A robot vacuum's drive arm rocks through 29° about its motor housing. This part is the bearing at the motor's tail and shelters the wiring there. Datum: pivot axis, z inward from the module's outer face.

- Motor housing: round, 36.8 mm across, ends at z 6.5. It presses radially with 40 N and endwise with 12 N.
- Fixed housing: a half-round seat of 41.3 mm up to z 10, and three posts 4.9 mm across with tips at z 4.1, at radius 23.8, at 21°, 118° and 145°, for 2.2 mm tapping screws.
- Drop switch, 7 x 13.3 x 5.3 mm, its corner at (2.6, 15.2, 1). A finger on the motor housing reaches it between 60° and 136°.
- Two motor cores of 1.3 mm leave at 231°, three signal cores of 0.8 mm at 42°; neither may pull on the moving end.
- A lid closes it at z 1. Wiring is done after fitting.
- 300,000 a year, greased, in dust.

Since the motor housing turns directly in this part, I mould it in acetal, which slides well on other plastics with a little grease. The bearing is a closed ring, because the 40 N may push any way as the arm moves. Its bore is 37.2 mm at the mouth and leaves about 0.15 mm a side.

A lip 1.2 mm thick under the housing's end takes the 12 N. It is left open from 60° to 136°, where the finger and the switch need the room. Beside the switch's plunger a plain round wall would stand too close: the plunger is 1.7 mm across and reaches y 18.50, but where it leaves the switch's box such a wall begins at y 18.47. It would rub by 0.03 mm, and by more with the switch's 0.1 mm of play. So I cut this wall back to y 19 from x -1.5 to the switch's box, open toward the lid and up to z 5. With the play taken off, the plunger clears it by 0.4 mm, and at least 0.8 mm of wall stays.

Everything for the wiring opens toward the lid: the switch's box, the terminal slot and the lead slots. So the part goes on over hanging leads and is wired afterwards, and the mould needs no slide. The lead slots are 1 mm wide and pinch the 1.3 mm motor cores. The thinner signal cores would slip, so they are tied to a tab outside.

Three ears form sleeves over the posts, which locate the ring before any screw is driven.

The part in CadQuery (millimetres):

```python
"""Motor cap. The pivot's rear bearing, a closed ring. It holds the drop switch, and is open toward the lid, so that it is wired after fitting."""

import math
import cadquery as cq


def polar(r, angle, about=(0, 0)):
    return about[0] + r * math.cos(math.radians(angle)), about[1] + r * math.sin(math.radians(angle))


DRAFT = 1  # moulded walls
CORE_DRAFT = 0.75  # bores, bosses and the motor cup
PIVOT = (0, 0)
SEAM_Z = 36.5
TAP_CLEAR = 2.5
SCREW_BOSS_D = 4.8
CUP_D, CUP_BORE, CUP_END_Z = 37.6, 33.8, 6.5
BACK_Z = 7
CAP_D, CAP_BODY_D, CAP_BORE, CAP_TOP, CAP_STEP_Z, CAP_WALL, LID_T = 41, 40, 37.2, 10, 5.2, 1.2, 1
THRUST_Z, THRUST_D, THRUST_GAP = CUP_END_Z - 0.15, 34.2, (60, 136)  # the lip under the cup's end; it is open for switch and finger
CAP_SCREW_R, CAP_SCREW_WAYS = 23.8, [118, 145, 21]  # the first holds the cap alone, the others the lid too
CAP_SCREWS = [polar(CAP_SCREW_R, way) for way in CAP_SCREW_WAYS]
POST_Z = 4.1
POST_PLAY = 0.3
CAP_EAR_D = 7.4
CAP_EAR_Z = POST_Z - CAP_WALL
MOTOR_EXIT, SIGNAL_EXIT, WIRE_SLOT = 231, 42, (1, 2.7)  # where the leads leave, by slots that the lid closes; the motor's pair is pinched in its slot
TAB_TIE, TAB_W, TAB_L = (17.5, 26.8), 9, 5.4  # the signal bundle is tied to a tab
TIE_SPAN = 4.4
TIE_HOLE = 2.2
SWITCH_L, SWITCH_H, SWITCH_T, SWITCH_PLAY = 13.3, 7, 5.3, 0.1  # sealed long-stroke switch, of the type Omron D2QW
PLUNGER_AT = 2.5
PLUNGER_FREE = 3.6
PLUNGER_PRESSED = 2.05
PLUNGER_ROOM = (-1.5, 19, 5)  # beside the plunger the wall is cut back from this x to the switch's box, out to this y and up to this z
TERMINAL_PITCH = 5
TAB_Z = THRUST_Z - CAP_WALL


def tan(angle):
    return math.tan(math.radians(angle))


def peg(at, d, z0, z1, angle=CORE_DRAFT):
    """A round boss or core pin, d across at z0, narrowing toward z1."""
    high = abs(z1 - z0)
    cone = cq.Solid.makeCone(d / 2, d / 2 - high * tan(angle), high, cq.Vector(*at, z0), cq.Vector(0, 0, math.copysign(1, z1 - z0)))
    return cq.Workplane(obj=cone)


def mouth(at, d, z, way, lead=0.3):
    """The lead-in chamfer of a hole that starts at z and goes in that way."""
    return peg(at, d + 2 * lead, z, z + way * (lead + 0.1), 45)


CUP_END_R = CUP_D / 2 - (SEAM_Z - CUP_END_Z) * tan(CORE_DRAFT)
FINGER_R = (CUP_END_R + CUP_BORE / 2) / 2
FINGER_X = PLUNGER_PRESSED / 2  # the plunger's stroke lies evenly about the top of the cup
SWITCH_X, SWITCH_Y = FINGER_X + PLUNGER_FREE - PLUNGER_PRESSED, FINGER_R - PLUNGER_AT
SWITCH_MID = (SWITCH_X + SWITCH_H / 2, SWITCH_Y + SWITCH_L / 2)


def switch_pocket(z, wall=0):
    """The outline at z of the room for the drop switch; with a wall, of the box round it."""
    outline = (
        cq.Sketch()
        .rect(SWITCH_H + 2 * (SWITCH_PLAY + wall), SWITCH_L + 2 * (SWITCH_PLAY + wall))
        .vertices()
        .fillet(0.3 + wall)
    )
    return cq.Workplane("XY", origin=(*SWITCH_MID, z)).placeSketch(outline)


def cap_ear(way):
    """From the cap's wall out round one of its screws."""
    r, root = CAP_EAR_D / 2, CAP_D / 2 - 5
    side = math.degrees(math.acos(1 / (CAP_SCREW_R - root)))  # the flanks spread to a radius 1 larger at the root
    return (
        cq.Workplane(cq.Plane((0, 0, THRUST_Z), (*polar(1, way), 0), (0, 0, 1)))
        .moveTo(*polar(r + 1, -side, (root, 0)))
        .lineTo(*polar(r, -side, (CAP_SCREW_R, 0)))
        .threePointArc((CAP_SCREW_R + r, 0), polar(r, side, (CAP_SCREW_R, 0)))
        .lineTo(*polar(r + 1, side, (root, 0)))
        .close()
        .extrude(CAP_EAR_Z - THRUST_Z, taper=DRAFT)
    )


def lid_slot(at, length, width, top, way=0):
    """A rectangular core, of the given size at its top and widening down to the lid."""
    high = top - LID_T
    spread = 2 * high * tan(CORE_DRAFT)
    return (
        cq.Workplane(cq.Plane((*at, LID_T), (*polar(1, way), 0), (0, 0, 1)))
        .rect(length + spread, width + spread)
        .extrude(high, taper=CORE_DRAFT)
    )


cap = (
    peg(PIVOT, CAP_BODY_D, CAP_STEP_Z, LID_T, DRAFT)
    .union(peg(PIVOT, CAP_D, THRUST_Z, CAP_STEP_Z))
    .union(peg(PIVOT, CAP_D, THRUST_Z, CAP_TOP))
    .faces(">Z")
    .edges()
    .chamfer(0.4)
)

# three ears, each a sleeve on a post of the fender
for way in CAP_SCREW_WAYS:
    cap = cap.union(cap_ear(way))

# box for the switch, and the tab for the signal bundle's tie
for end in (LID_T, BACK_Z + 0.25):
    cap = cap.union(switch_pocket(THRUST_Z, CAP_WALL).extrude(end - THRUST_Z, taper=CORE_DRAFT))
tab_end = TAB_TIE[0] + TAB_W / 2
tab = (
    cq.Workplane("XY", origin=((SWITCH_MID[0] + tab_end) / 2, TAB_TIE[1], TAB_Z))
    .rect(tab_end - SWITCH_MID[0], TAB_L)
    .extrude(CAP_WALL)
    .edges("|Z")
    .fillet(1.5)
)
tie_holes = (
    cq.Workplane("XY", origin=(*TAB_TIE, TAB_Z))
    .pushPoints([(-TIE_SPAN / 2, 0), (TIE_SPAN / 2, 0)])
    .circle(TIE_HOLE / 2)
    .extrude(CAP_WALL)
)
cap = cap.union(tab.cut(tie_holes))

# the bearing, and under it the encoder's room, where a corner of the box stays to locate the switch
cap = cap.cut(peg(PIVOT, CAP_BORE, CAP_TOP, THRUST_Z)).cut(mouth(PIVOT, CAP_BORE, CAP_TOP, -1))
corner_w = 2 + SWITCH_PLAY + CAP_WALL
corner = (
    cq.Workplane("XY", origin=(SWITCH_X + SWITCH_H - 2 + corner_w / 2, SWITCH_MID[1], THRUST_Z))
    .placeSketch(
        cq.Sketch()
        .rect(corner_w, SWITCH_L + 2 * (SWITCH_PLAY + CAP_WALL))
        .vertices(">X")
        .fillet(0.3 + CAP_WALL)
    )
    .extrude(LID_T - THRUST_Z, taper=CORE_DRAFT)
)
cap = cap.cut(peg(PIVOT, CAP_BORE, THRUST_Z, LID_T, -CORE_DRAFT).cut(corner))

# lip that takes the cup's end thrust
gap = (
    cq.Workplane("XY", origin=(0, 0, THRUST_Z))
    .polyline([PIVOT, *[polar(CAP_D, way) for way in THRUST_GAP]])
    .close()
    .extrude(-CAP_WALL)
)
lip = (
    cq.Workplane("XY", origin=(0, 0, THRUST_Z))
    .circle(CAP_BORE / 2 + 0.5)
    .circle(THRUST_D / 2)
    .extrude(-CAP_WALL)
    .cut(gap)
)
cap = cap.union(lip)

# the switch's room widens toward the lid
room_h = THRUST_Z - LID_T
cap = cap.cut(switch_pocket(LID_T, room_h * tan(CORE_DRAFT)).extrude(room_h, taper=CORE_DRAFT))

# room beside the switch's plunger, which would rub on the round wall
cap = cap.cut(
    lid_slot(
        ((SWITCH_X + PLUNGER_ROOM[0]) / 2, (FINGER_R + PLUNGER_ROOM[1]) / 2),
        SWITCH_X - PLUNGER_ROOM[0],
        PLUNGER_ROOM[1] - FINGER_R,
        PLUNGER_ROOM[2],
    )
)

# slots for the switch's terminals and for the two leads, all open toward the lid
cap = cap.cut(
    lid_slot(
        (SWITCH_X + SWITCH_H + CAP_WALL / 2, SWITCH_MID[1]),
        3 * CAP_WALL,
        TERMINAL_PITCH + 1.6,
        LID_T + SWITCH_T / 2 + 1,
    )
)
for way in (MOTOR_EXIT, SIGNAL_EXIT):
    cap = cap.cut(lid_slot(polar(CAP_BORE / 2, way), 4 * CAP_WALL, WIRE_SLOT[0], LID_T + WIRE_SLOT[1], way))

for at in CAP_SCREWS:
    cap = (
        cap.cut(peg(at, SCREW_BOSS_D + POST_PLAY, THRUST_Z, POST_Z))
        .cut(mouth(at, SCREW_BOSS_D + POST_PLAY, THRUST_Z, -1))
        .cut(cq.Workplane("XY", origin=(*at, CAP_EAR_Z)).circle(TAP_CLEAR / 2).extrude(POST_Z - CAP_EAR_Z))
    )

result = cap
```
